This is the moving spine of a vertical linear module. Heights count from the tool plate's top, on which it stands.

- Two ball blocks behind it, 27 mm wide, centred at 234.5 and 344.5; M3 threads 20 x 15 mm apart. They must line up with each other.
- A steel striker, 12 mm thick, underside at 258, has a tongue 26 mm wide and 2.5 high toward the bar and two M4 threads at 9.5 to each side. It brings in vertical blows of 600 N, which land 22.5 mm to one side of the bar's middle.
- A stiffening cover in front: M4 threads at 9.5 to each side, heights 19, 104, 194 and 276.
- Tool plate: M5 screws at 6 to each side, 3 mm dowels at 12.
- A magnet carrier behind (M3, 10.2 right, height 318) and a cable saddle in front (M4, height 450).
- It runs in a channel 32 mm wide and needs 1 mm of swing to each side. A cap closes the channel at 476.
- 150 a year.

Thirty millimetres of width leave the 1 mm of swing on each side. The bar is 470 mm long, 6 mm short of the cap, and 12 mm thick, milled from 6061-T6 flat bar.

A groove 2 mm deep and 27.2 mm wide runs down its back. Both blocks are pushed against its right flank as they are screwed on, so one milled face lines them up; the spare 0.2 mm lies on the left.

The striker's blow shouldn't hang on screws. Its tongue sits in a cross slot 2.5 mm deep and 12.05 mm high: 600 N / (26 x 2.5) = 9 MPa on average. The blow lands 22.5 mm off the middle, beyond the tongue's end, and the slot leaves 0.05 mm of play, so the tongue tips until its ends press on opposite flanks. If 3 mm bears at each end, 11.5 mm off the middle, the nearer end takes 600 x (22.5 + 11.5) / 23 = 887 N, which is 887 / (3 x 2.5) = 118 MPa. 6061-T6 yields at about 240 MPa.

The web of 10 mm lets these heads sink: block, striker and carrier screws from the front, and cover screws from behind. The lower end has two M5 threads 11 mm deep and two reamed holes for the dowels, so a changed tool plate returns to its place.

CAD program (CadQuery, mm):

```python
"""Slide bar. The two ball blocks are pushed against the right flank of the groove in its back, which lines them up.
The tool plate's top is z = -34 here, and the bar's back faces +y."""

import cadquery as cq

THREAD = {3: (0.5, 2.5, 3.4, 6), 4: (0.7, 3.3, 4.5, 7.5), 5: (0.8, 4.2, 5.5, 9.5)}
SINK = {3: 4.5, 4: 4.5, 5: 5.5}  # usual depth of a counterbore
LEAD = 0.3
CHANNEL_FLOOR = -32
GUIDE_ROOM = 0.2
BLOCK_W = 27
BLOCK_H = 13
BLOCK_Z = (200.5, 310.5)
BLOCK_SCREWS = [(x, z) for x in (-10, 10) for z in (-7.5, 7.5)]
BLOCK_SINK = 5
BAR_W, BAR_T, BAR_BACK, BAR_TOP, BAR_SHOULDER = 30, 10, CHANNEL_FLOOR - BLOCK_H, 436, 2
COVER_TOP = 278
COVER_SCREWS = [(x, z) for x in (-9.5, 9.5) for z in (-15, 70, 160, 242)]
SADDLE_SCREW_Z = 416
STRIKER_Z = 224
STRIKER_T = 12
STRIKER_SCREW_X = (-9.5, 9.5)
STRIKER_KEY = (13, 2.5)
KEY_PLAY = 0.05  # of the ground striker in the slide bar's key slot
CARRIER_T = 12
CARRIER_SCREW_X = 10.2
TOOL_Z = (-53, -34)
BAR_SCREW_X, BAR_DOWEL, BAR_DOWEL_X = (-6, 6), (3, 10), (-12, 12)
BAR_DOWEL_DEPTH = BAR_DOWEL[1] / 2 + 0.5


def fitted(body, points, d, depth):
    """A reamed or bored hole with its lead-in."""
    return body.pushPoints(points).cskHole(d, d + 2 * LEAD, 90, depth)


def dowelled(body, points, d, depth):
    """A blind reamed hole, drilled a little deeper."""
    return fitted(body, points, d, depth).pushPoints(points).hole(d - 0.2, depth + 0.5)


def tapped(body, points, size, depth):
    """A blind thread, drilled three pitches deeper."""
    pitch, core = THREAD[size][:2]
    return body.pushPoints(points).hole(size, depth).pushPoints(points).hole(core, depth + 3 * pitch)


def block_screws():
    return [(x, middle + z) for middle in BLOCK_Z for x, z in BLOCK_SCREWS]


front, back = BAR_BACK - BAR_T, BAR_BACK + BAR_SHOULDER
length = BAR_TOP - TOOL_Z[1]

bar = cq.Workplane(origin=(-BAR_W / 2, front, TOOL_Z[1])).box(BAR_W, back - front, length, centered=False)
groove = cq.Workplane(origin=(-BLOCK_W / 2 - GUIDE_ROOM, BAR_BACK, TOOL_Z[1])).box(
    BLOCK_W + GUIDE_ROOM, BAR_SHOULDER, length, centered=False
)
key_slot = cq.Workplane(origin=(-BAR_W, BAR_BACK - STRIKER_KEY[1], STRIKER_Z)).box(
    2 * BAR_W, STRIKER_KEY[1] + BAR_SHOULDER, STRIKER_T + KEY_PLAY, centered=False
)
bar = bar.cut(groove).cut(key_slot)

bar = (
    bar.copyWorkplane(cq.Workplane("XZ", origin=(0, front, 0)))
    .pushPoints(block_screws() + [(CARRIER_SCREW_X, COVER_TOP + CARRIER_T / 2)])
    .cboreHole(*THREAD[3][2:], BLOCK_SINK, BAR_T)
    .pushPoints([(x, STRIKER_Z + STRIKER_T / 2) for x in STRIKER_SCREW_X])
    .cboreHole(*THREAD[4][2:], SINK[4], BAR_T)
    .pushPoints([(0, SADDLE_SCREW_Z)])
    .hole(4, BAR_T)
)
bar = (
    bar.copyWorkplane(cq.Workplane("ZX", origin=(0, BAR_BACK, 0)))
    .pushPoints([(z, x) for x, z in COVER_SCREWS])
    .cboreHole(*THREAD[4][2:], SINK[4], BAR_T)
)

bar = bar.copyWorkplane(cq.Workplane("YX", origin=(0, BAR_BACK - BAR_T / 2, TOOL_Z[1])))
bar = tapped(bar, [(0, x) for x in BAR_SCREW_X], 5, 11)
bar = dowelled(bar, [(0, x) for x in BAR_DOWEL_X], BAR_DOWEL[0], BAR_DOWEL_DEPTH)

result = bar
```
